A flap's servo hangs in the wing on a removable cover, and this part is what the cover screws to. The servo's rod pulls fore and aft with up to 80 N, which must reach the wing's spars without straining the thin lower skin. We need 200 a year.

The datum is the cover's centre, with x aft, square to the flap's hinge. The rear spar's front face is at x 64. The main spar's rear face is at x -98 and leans 3°, nearer at the outboard end. The cover is 78 x 60 mm and comes up from below through a fitting opening in the skin. It has four holes for 2.2 mm tapping screws, at x ±35 and 25 mm to each side. The servo is 54.5 mm long over its ears and, with its arm, reaches up to 23 mm to each side of the centre. It passes through together with the two posts on the cover that hold it, which measure 58 mm fore and aft over their outer ends.

The rod's 80 N should end in the spars, so the frame reaches from one to the other: 162 mm on its centre line and 76 mm wide, glued at both ends and to the lower skin. Its front edge is cut to the main spar's 3° lean.

It is 6 mm plywood, laser-cut. That thickness gives the tapping screws enough thread, in 1.6 mm pilot holes, without separate blocks.

The servo's window is 61 x 52 mm, so the ears pass with 3 mm at each end and the cover's posts with 1.5 mm. The cover is larger than the window and seats on a ledge 8.5 mm wide at the ends and 4 mm at the sides.

Ahead of it, a second window of 42 x 52 mm saves weight where nothing is fastened. Rails 12 mm wide remain on both sides to carry the pull forward, with a 14.5 mm bar between the windows for the front screws.

CAD program (build123d, mm):

```python
"""Flap servo frame. In the wing it reaches from spar to spar, in the tail from rib to rib"""

import math
from collections import namedtuple
from functools import cache
from itertools import accumulate
from build123d import *

GLUE = 0.1  # bond line
PLY = 3
PLATE_PLY = 6
WING_TOP = (((0, .029), (0, .073), (.11, .135), (.3, .135), (.48, .135), (.688, .081), (1, 0)), (3, 2, 1))
WING_BOTTOM = (((0, .029), (0, .006), (.05, 0), (.17, 0), (1, 0)), (3, 1))
TAIL_TOP = (((0, 0), (0, .026), (.09, .046), (.3, .046), (.6, .046), (.64, .046), (.676, .0414), (1, 0)), (3, 1, 2, 1))
TAIL_BOTTOM = (tuple((u, -v) for u, v in TAIL_TOP[0]), TAIL_TOP[1])
CENTRE_SKIN, OUTER_SKIN, TAIL_SKIN = 0.8, 1, 0.8
EDGE_CUT = 8.3  # the trailing edge ends so many skin thicknesses short of its point
HINGE_AT = 0.75
ROOT_CHORD, TIP_CHORD = 446, 236
WING_X, WING_Z, TIP_X, TIP_Z = 770, 516, 820, 541  # leading edge and underside, at the root and at the tip
JOINT_Y = 524
TIP_Y = 2212
SPAR_X = 896
CENTRE_CAP, OUTER_CAP = (32, 15), (30, 10, 8)  # width, thickness; width at root and tip, thickness
WING_RIBS = ((JOINT_Y + 3, PLATE_PLY), (610, PLY), (820, PLATE_PLY), (1090, PLY), (1370, PLY), (1650, PLY), (1930, PLY), (TIP_Y - 1.5, PLY))
BOOM_Y = 513
BOOM_Z = 491
TAIL_ROOT, TAIL_APEX, TAIL_CHORD = Vector(2262, BOOM_Y, BOOM_Z), Vector(2292, 0, 876), 328
TAIL = Plane(TAIL_APEX, x_dir=(TAIL_ROOT - TAIL_APEX).cross(Vector(1, 0, 0).cross(TAIL_ROOT - TAIL_APEX)),
             z_dir=Vector(1, 0, 0).cross(TAIL_ROOT - TAIL_APEX))  # y runs down the starboard leading edge
BAY_FRAME = (94, 76)
HINGE, HINGE_GAP = (22, 20, 1.2, 4), 1.6  # leaf length, width, thickness, knuckle
HORN_T, HORN_AFT, HORN_DROP = 2, 10, 13
SERVO_MID = -10.1
ARM_TOP = 17
BAY_WINDOW = (61, 52)
BAY_SCREWS = (70, 50)
BAY_DEPTH = 11.2


def side_edges(side, station, y, wall=0, end=1.0):
    """The top or bottom of a section at y, `wall` inside the skin, from the leading edge to `end` of the chord."""
    (points, degrees), (x0, z0, chord) = side, station
    (u0, v0), (u1, v1) = points[-2:]
    poles = [Vector(x0 + u * chord, y, z0 + v * chord) for u, v in (*points[:-1], (end, v0 + (v1 - v0) * (end - u0) / (u1 - u0)))]
    way = 1 if points[1][1] > points[0][1] else -1
    inward = [Vector(d.Z, 0, -d.X) * way for d in ((b - a).normalized() for a, b in zip(poles, poles[1:]))]
    poles = [p + (a + b) * (wall / (1 + a.dot(b))) for p, a, b in zip(poles, inward[:1] + inward, inward + inward[-1:])]
    runs = [poles[k:k + d + 1] for k, d in zip([0, *accumulate(degrees)], degrees)]
    return [Edge.make_line(*run) if len(run) == 2 else Edge.make_bezier(*run) for run in runs]


def crossing(edges, axis, value):
    """The point where a chain of edges that rises along an axis (0, 1, 2) reaches a value."""
    edge = next((e for e in edges if tuple(e @ 1)[axis] >= value), edges[-1])
    curve = edge.geom_adaptor()
    low, high = curve.FirstParameter(), curve.LastParameter()
    for _ in range(40):
        mid = (low + high) / 2
        low, high = (mid, high) if curve.Value(mid).Coord()[axis] < value else (low, mid)
    return Vector(curve.Value(low))


def wing_station(y):
    """Leading edge, underside and chord of the outer wing at y."""
    part = (y - JOINT_Y) / (TIP_Y - JOINT_Y)
    return tuple(a + (b - a) * part for a, b in ((WING_X, TIP_X), (WING_Z, TIP_Z), (ROOT_CHORD, TIP_CHORD)))


Panel = namedtuple("Panel", "top bottom station place skin")
CENTRE = Panel(WING_TOP, WING_BOTTOM, lambda y: (WING_X, WING_Z, ROOT_CHORD), Location(), CENTRE_SKIN)
OUTER = Panel(WING_TOP, WING_BOTTOM, wing_station, Location(), OUTER_SKIN)
FIN = Panel(TAIL_TOP, TAIL_BOTTOM, lambda y: (0, 0, TAIL_CHORD), TAIL.location, TAIL_SKIN)
Surface = namedtuple("Surface", "name panel ends horn hinges lean ahead arm throw")
FLAP = Surface("Flap", OUTER, (JOINT_Y + 9, 1367), 960, (575, 790, 1010, 1315), 27, 70, 68, (0, 35))


@cache
def heights(panel, x, y, wall=None):
    """Bottom and top of a panel at x and y, `wall` under its outside, or else inside its skins."""
    wall = panel.skin + GLUE if wall is None else wall
    return tuple(crossing(side_edges(side, panel.station(y), y, wall), 0, x).Z for side in (panel.bottom, panel.top))


def chord_x(panel, part, y):
    x0, _, chord = panel.station(y)
    return x0 + part * chord


def edge_x(panel, y):
    return chord_x(panel, 1, y) - EDGE_CUT * panel.skin


def hinge_x(panel, y):
    return chord_x(panel, HINGE_AT, y)


@cache
def surface_section(surface, y):
    """A control surface's section at y: its hinge, the middle lines of its sheets and of the fixed spar, and the room inside."""
    panel = surface.panel
    top, bottom = ((lambda wall, side=side: side_edges(side, panel.station(y), y, wall)[-1]) for side in (panel.top, panel.bottom))

    def meet(line, point, way=Vector(0, 0, 1)):
        return point + way * ((line @ 0 - point).cross(line % 0).Y / way.cross(line % 0).Y)

    middle, inside, aft = panel.skin / 2, panel.skin + GLUE, top(0) % 0
    axis = meet(top(inside + HINGE[3] / 2), Vector(hinge_x(panel, y), y, 0))
    up, edge = Vector(-aft.Z, 0, aft.X), Vector(edge_x(panel, y), y, 0)
    down = Vector(math.sin(math.radians(surface.lean)), 0, -math.cos(math.radians(surface.lean)))
    back = Vector(-down.Z, 0, down.X)
    front, rear, fixed = axis + back * 2.6, axis + back * (2.6 + PLY), axis - (3, 0, 0)
    room = rear + back * GLUE
    return {
        "axis": [axis],
        "upper skin": [meet(top(middle), axis + aft * (HINGE_GAP / 2), up), meet(top(middle), edge)],
        "lower skin": [meet(bottom(middle), meet(bottom(inside), front, down) - (0.3, 0, 0)), meet(bottom(middle), edge)],
        "spar": [meet(top(inside), rear, down) - back * (PLY / 2), meet(bottom(inside), front, down) + back * (PLY / 2)],
        "room": [meet(top(inside), room, down), meet(top(inside), edge - (10, 0, 0)), meet(bottom(inside), edge - (10, 0, 0)), meet(bottom(inside), room, down)],
        "fixed spar": [meet(side(inside), fixed) - (PLY / 2, 0, 0) for side in (top, bottom)],
        "fixed skins": [meet(top(0), axis - aft * (HINGE_GAP / 2), up), meet(bottom(0), fixed)]}


@cache
def horn_plane(surface):
    """Square to the hinge at the horn: z along the hinge, x aft along the underside, y down. Also the underside's plane."""
    a, b = (surface_section(surface, y)["axis"][0] for y in (surface.horn, surface.horn + 100))
    p, q = (Vector(a.X - surface.ahead, y, heights(surface.panel, a.X - surface.ahead, y, 0)[0]) for y in (surface.horn, surface.horn + 10))
    under = Plane(p, z_dir=Vector(1, 0, 0).cross(q - p))
    return Plane(a, x_dir=(b - a).cross(under.z_dir), z_dir=b - a), under


@cache
def bay_of(surface):
    """In its panel: the places of a surface's servo hatch and servo, and the horn's eye in the horn's plane."""
    horn, under = horn_plane(surface)
    middle = horn.from_local_coords((-surface.ahead, 0, -ARM_TOP - 3))
    depth = under.to_local_coords(middle).Z
    hatch = Plane(middle - under.z_dir * depth, x_dir=horn.x_dir, z_dir=under.z_dir).location
    servo = horn.location * Pos(-surface.ahead - SERVO_MID, depth - BAY_DEPTH, HORN_T / 2 - ARM_TOP)
    return hatch, servo, (HORN_AFT, depth + HORN_DROP)


def corners(length, width, x=0, y=0):
    return [(x + i * length / 2, y + j * width / 2) for i in (-1, 1) for j in (1, -1)]


def patch(x0, x1, y0, y1):
    """A rectangle by its limits."""
    return Face(Wire.make_polygon([(x0, y0), (x1, y0), (x1, y1), (x0, y1)]))


OUTER_SPAR_YS = (JOINT_Y + PLATE_PLY, TIP_Y - PLY)
BOX_YS = (OUTER_SPAR_YS[0], WING_RIBS[2][0] - WING_RIBS[2][1] / 2)  # here the outer spar is a box round the joiner


def spar_at(panel, y):
    """The main spar at y: width and thickness of the caps, underside of the lower and top of the upper one."""
    if panel is CENTRE:
        return (*CENTRE_CAP, *heights(CENTRE, SPAR_X - CENTRE_CAP[0] / 2, 0))
    (y0, y1), (wide, narrow, thick) = OUTER_SPAR_YS, OUTER_CAP
    root, tip = heights(OUTER, SPAR_X - wide / 2, y0), heights(OUTER, SPAR_X + narrow / 2, y1)
    return (wide + (narrow - wide) * max(y - BOX_YS[1], 0) / (y1 - BOX_YS[1]), thick, *(a + (b - a) * (y - y0) / (y1 - y0) for a, b in zip(root, tip)))


surface = FLAP

bay, half = Plane(bay_of(surface)[0]), BAY_FRAME[1] / 2
with BuildPart() as frame:
    with BuildSketch():
        if surface.panel is FIN:
            RectangleRounded(*BAY_FRAME, 4)
        else:
            ys = bay.origin.Y - 60, bay.origin.Y + 60
            spars = [*((hinge_x(OUTER, y) - 3 - PLY - GLUE / 2, y) for y in ys), *((SPAR_X + (spar_at(OUTER, y)[0] + GLUE) / 2, y) for y in ys[::-1])]
            spars = [tuple(bay.to_local_coords(Vector(x, y, heights(OUTER, x, y)[0])))[:2] for x, y in spars]
            Polygon(*spars, align=None)
            add(patch(-200, 200, -half, half), mode=Mode.INTERSECT)
            if surface is FLAP:
                with Locations((-66, 0)):
                    RectangleRounded(42, BAY_WINDOW[1], 10, mode=Mode.SUBTRACT)
        RectangleRounded(*BAY_WINDOW, 3, mode=Mode.SUBTRACT)
        with Locations(corners(*BAY_SCREWS)):
            Circle(0.8, mode=Mode.SUBTRACT)
    extrude(amount=PLATE_PLY / 2, both=True)

result = frame.part
```
